Wanted: the wheel of a suction fan for a dust filter. It should give about 300 m³/h through the filter and 1,000 Pa when shut off, at 5,000 rpm. These are filtered air flows, so there is little grit.

Measure height from the floor plate, whose 102 mm inlet lies on the axis. The motor stands above. Its shaft points down from a shoulder at 33 mm: 8 mm diameter, 17.5 mm long, with a flat 3 mm from the axis and an M4 thread in its end. The housing's roof is at 48 mm, and its wall comes within 83 mm of the axis at the closest point.

The motor gives 0.23 N m and turns clockwise seen from above. Its shaft may reach 100 °C. The wheel must come off with one screw. 200 a year.

Tip speed sets the pressure. At 150 mm diameter and 5,000 rpm it is 39 m/s, and about 0.55 × 1.2 × 39² gives the 1,000 Pa, still to be tested. The wheel clears the housing by about 8 mm at its closest point.

Eleven straight vanes hang from a 3 mm back plate. They start 50 mm from the axis, at the inlet's edge, and lean backward, which limits the motor's load as flow rises. They are 28 mm high and end 2 mm above the floor plate.

There is no lower ring, so a simple two-part mould can open along the axis. The vanes have 0.6° of draft for it.

Glass-filled nylon (PA6-GF30) keeps its stiffness on a hot shaft. Rim stress is small: 1,360 kg/m³ × 39² is about 2 MPa. The vanes' roots take more: the spin loads each vane's face with about 0.044 MPa, and 3 × 0.044 × (28 / 2.8)² is about 13 MPa in bending. That is still well below the strength of hot PA6-GF30.

The 18 mm hub has a D-shaped bore that carries the torque. It stands 0.5 mm beyond the shaft's end, so a washer and the M4 screw clamp it against the shoulder.

The model, in build123d:

```python
"""Fan impeller. Backward-leaning vanes under a back plate, on a D-bore; z = 0 is the top of the floor plate."""

import math
from build123d import *

IMPELLER_D = 150
VANES, VANE_OFF, VANE_RUN, VANE_H, VANE_T, VANE_GAP = 11, 47, (17, 56), 28, 2.8, 2  # each vane lies on a line that passes the axis so far off
CUT = Mode.SUBTRACT
PLANES = {"x": Plane.YZ, "y": Plane.XZ, "z": Plane.XY}


def across(axis, at):
    """The sketch plane square to an axis; its coordinates are the two other axes in their order."""
    return PLANES[axis].offset(-at if axis == "y" else at)


def outline(*corners):
    """A sketch through corners (u, v) or (u, v, radius)."""
    with BuildSketch() as shape:
        points = [c[:2] for c in corners]
        turning = sum(a[0] * b[1] - a[1] * b[0] for a, b in zip(points, points[1:] + points[:1]))
        Polygon(*(points if turning > 0 else points[::-1]), align=None)
        for c in corners:
            if len(c) > 2:
                fillet(shape.vertices().sort_by_distance((c[0], c[1], 0))[0], c[2])
    return shape.sketch


def window(u0, u1, v0, v1, r=0):
    return outline(*[(u, v, r) if r else (u, v) for u, v in ((u0, v0), (u1, v0), (u1, v1), (u0, v1))])


def pad(sketch, axis, a, b, mode=Mode.ADD, draft=0):
    """Extrudes a sketch from a to b along an axis; with draft it narrows toward b."""
    return extrude(across(axis, a) * sketch, abs(b - a), dir=[math.copysign(axis == k, b - a) for k in "xyz"], taper=draft, mode=mode)


def turned(*corners, mode=Mode.ADD):
    """Revolves corners (r, z) about z."""
    return revolve(Plane.XZ * outline(*corners), Axis.Z, mode=mode)


IMPELLER_T, IMPELLER_HUB = 3, 18
IMPELLER_TOP = VANE_GAP + VANE_H + IMPELLER_T

r, under = IMPELLER_D / 2, IMPELLER_TOP - IMPELLER_T
with BuildPart() as impeller:
    turned((0, IMPELLER_TOP - IMPELLER_HUB), (7, IMPELLER_TOP - IMPELLER_HUB), (7.3, under, 1), (r, under), (r - 0.1, IMPELLER_TOP), (0, IMPELLER_TOP))
    for k in range(VANES):
        pad(Rot(0, 0, 360 / VANES * k) * window(VANE_OFF - VANE_T / 2, VANE_OFF + VANE_T / 2, *VANE_RUN), "z", under, VANE_GAP, draft=0.6)
    with BuildSketch():
        Circle(4.05)
        with Locations((5.05, 0)):
            Rectangle(4, 9, mode=CUT)
    extrude(amount=IMPELLER_TOP, mode=CUT)

result = impeller.part
```
